- Slides in the barrel of a door hinge. It should hold the door shut over the first 10° or so, help it to close from up to about 75°, and park it near 90°.
- Barrel: 20 mm bore, with a keyway 3.2 mm wide that reaches 16.6 mm from the axis. An axle of 5.9 mm runs through. Seen from above, opening the door turns the barrel clockwise past the teeth below; angles from the keyway count anticlockwise.
- Below, two opposite teeth with rounded peaks, 2.8 mm high, don't turn with the barrel. At rest their peaks stand 40° from the keyway. The flank that works first falls away over 35°, the other over 26°.
- Above, a compression spring 11.8 mm across presses with 207 N at rest.
- Round it sits a torsion spring, 12.1 mm inside when fully wound. Its 2.5 mm leg points down at 8.6 mm radius, 45° from the keyway, and pulls with up to 2 N·m, 1.4 N·m at 90°.
- Greased. 4,800 a year.

Two helical lobes on the underside do the three jobs. Each rises 1.1 mm in the first 12°, as steep as the tooth's flank. At 8 mm radius that gives 207 N x 0.66 x 8 mm = 1.1 N·m to hold the door shut. A gentler ramp, steeper up to 45°, where the torsion spring is weak, climbs to a rounded crest 2.6 mm high just before 76°. Then the lobe falls to nothing at 98°. At 90° this flank gives about 1.6 N·m, enough against the spring's 1.4.

At 4,800 a year the lobes are pressed, not milled: sintered steel, hardened against wear. All shapes open up or down, so the punches can withdraw.

The disc is 19.75 mm across with a key 2.9 mm wide, so it slides freely. A slot 3 mm wide and 4 mm deep holds the torsion spring's leg. An 11.8 mm arbor, 9 mm high, centres that spring's lowest coils and seats the compression spring on top.

The model, in FreeCAD:

```python
"""Cam. Keyed in the barrel, it anchors the torsion spring and rides on the lower collar's teeth."""

from math import cos, degrees, hypot, isclose, radians, sin, tan

import FreeCAD as App
import Part
from FreeCAD import Vector

EDGE_R = 0.5
BARREL = 24
BORE = 20
KEYWAY = 3.2
KEY_REACH = 15
PLAY = 0.3
RUN = 0.25
AXLE = 5.9
ARBOR = 11.8
ARBOR_H = 9
COIL_R = 7.6
LEG_BEND = 4
LEG_SLOT = 3
LOWER_LEG = 45
SHUT, RAMP, CREST, PARKED = (12, 1.1), (45, 2.15), (76, 2.7), (98, 0)
LOBE_AT = 40
LOBE_IN = 6
LOBE_R = 8
CREST_R = 1.5
CAM_H = 5.5
CAM_FLOOR = 1.5
SPIGOT = BORE - RUN
AXLE_HOLE = AXLE + RUN
LEG_R = hypot(COIL_R, LEG_BEND)
ORIGIN, Z = Vector(0, 0, 0), Vector(0, 0, 1)


def polar(r, angle):
    return r * cos(radians(angle)), r * sin(radians(angle))


def round_slot(length, width, height):
    """A round-ended bar along X, centred on the origin, standing on the XY plane."""
    x, r = (length - width) / 2, width / 2
    outline = [
        Part.LineSegment(Vector(-x, -r, 0), Vector(x, -r, 0)),
        Part.Arc(Vector(x, -r, 0), Vector(x + r, 0, 0), Vector(x, r, 0)),
        Part.LineSegment(Vector(x, r, 0), Vector(-x, r, 0)),
        Part.Arc(Vector(-x, r, 0), Vector(-x - r, 0, 0), Vector(-x, -r, 0)),
    ]
    return Part.Face(Part.Wire([c.toShape() for c in outline])).extrude(Vector(0, 0, height))


def leg_slot(angle):
    length = 2 * (BARREL / 2 - LEG_R) + LEG_SLOT
    slot = round_slot(length, LEG_SLOT, CAM_H).rotated(ORIGIN, Z, angle)
    return slot.translated(Vector(*polar(BARREL / 2, angle), CAM_FLOOR))


def rounded_path(points, radius):
    """An open wire through the points, its inner corners rounded."""
    curves = []
    start = points[0]
    for before, corner, after in zip(points, points[1:], points[2:]):
        back = (before - corner).normalize()
        ahead = (after - corner).normalize()
        half = back.getAngle(ahead) / 2
        reach = radius / tan(half)
        arc_start, arc_end = corner + back * reach, corner + ahead * reach
        middle = corner + (back + ahead).normalize() * (radius / sin(half) - radius)
        curves += [Part.LineSegment(start, arc_start), Part.Arc(arc_start, middle, arc_end)]
        start = arc_end
    curves.append(Part.LineSegment(start, points[-1]))
    return Part.Wire([c.toShape() for c in curves])


def lobe(*corners):
    """A helical ramp with rounded crests, from its corners (degrees round the axle, height)."""
    track = rounded_path([Vector(radians(angle) * LOBE_R, z, 0) for angle, z in corners], CREST_R)
    sections = []
    for point in track.discretize(Number=41):
        angle = degrees(point.x / LOBE_R)
        profile = [(LOBE_IN - PLAY, -1), (BARREL / 2, -1), (BARREL / 2, point.y), (LOBE_IN + PLAY, point.y)]
        corner_points = [Vector(*polar(r, angle), z) for r, z in profile]
        sections.append(Part.makePolygon(corner_points + corner_points[:1]))
    return Part.makeLoft(sections, True, False, False, 8)


def cam_disc():
    key = round_slot(KEY_REACH + KEYWAY - PLAY, KEYWAY - PLAY, 2 * CAM_H)
    key.translate(Vector(KEY_REACH / 2, 0, -CAM_H))
    disc = Part.makeCylinder(SPIGOT / 2, 2 * CAM_H, Vector(0, 0, -CAM_H)).fuse(key).removeSplitter()
    key_roots = [e for e in disc.Edges if e.BoundBox.ZLength > CAM_H and e.CenterOfMass.x < SPIGOT / 2]
    return disc.makeFillet(EDGE_R, key_roots)


ramp = lobe((0, 0), SHUT, RAMP, CREST, PARKED).mirror(ORIGIN, Z)
disc, slot = cam_disc(), leg_slot(LOWER_LEG)

cam = Part.makeCylinder(BARREL, CAM_H)  # trimmed together with the lobes
cam = cam.fuse(ramp.rotated(ORIGIN, Z, LOBE_AT))
cam = cam.fuse(ramp.rotated(ORIGIN, Z, LOBE_AT + 180))
cam = cam.common(disc).cut(slot)
cam = cam.fuse(Part.makeCylinder(ARBOR / 2, ARBOR_H, Vector(0, 0, CAM_H))).removeSplitter()

arbor_root = [
    e
    for e in cam.Edges
    if isinstance(e.Curve, Part.Circle)
    and isclose(2 * e.Curve.Radius, ARBOR, abs_tol=1e-5)
    and isclose(e.Curve.Center.z, CAM_H, abs_tol=1e-5)
]
cam = cam.makeFillet(EDGE_R, arbor_root)

result = cam.cut(Part.makeCylinder(AXLE_HOLE / 2, 2 * CAM_H + ARBOR_H, Vector(0, 0, -CAM_H)))
Part.show(result)
```
